A buoy's float is squeezed by a steel clamp ring, drawn up on six M5 tie rods. On each rod a spacer stops the ring, so that the nut's torque can't bend it and the sponge pad is squeezed by a fixed amount.

Requirements:
- Hold two faces 86.5 mm apart: an M5 washer (10 mm outside, 5.3 bore) above, and the clamp ring with its 5.5 mm hole below.
- Fit over the M5 rod, whose axis is 147.5 mm from the buoy's axis. The hull's surface lies at radius 140, and the float's bore at 153.5, or 1% less.
- Carry the preload of a nut tightened to 1.5 N m, about 1500 N.
- Stands at the waterline in fresh water, beside stainless rods.
- 240 a year.

This is a strut, so a plain length of tube does it: 8 mm outside with a 1 mm wall, in 316 like the rods it touches. The 6 mm bore slips over the M5 rod. The outside reaches radius 151.5, which still clears a float bore that has shrunk to 152.

The wall's section is 22 mm², so 1500 N gives 68 MPa, a third of the yield at 205. Buckling is far off at this length.

Only the length matters. All six set the height of one ring, so they are sawn square against a stop at 86.5 mm and deburred. There is nothing to turn or drill.

CAD program (CadQuery, mm):

```python
"""Rod spacer."""

import cadquery as cq

FLOAT_SEAT = 42  # flat rings, clamped between hull rim and clamp ring
CLAMP_PAD, CLAMP_SQUEEZE, WASHER_T = (6, 5), 1.5, 1
CLAMP_TOP = CLAMP_SQUEEZE - CLAMP_PAD[1] - FLOAT_SEAT
SPACER_L = FLOAT_SEAT - WASHER_T - CLAMP_TOP
SCREW_TUBE = (8, 1)
length = SPACER_L

result = (
    cq.Workplane("XY")
    .circle(SCREW_TUBE[0] / 2)
    .circle(SCREW_TUBE[0] / 2 - SCREW_TUBE[1])
    .extrude(length)
)
```
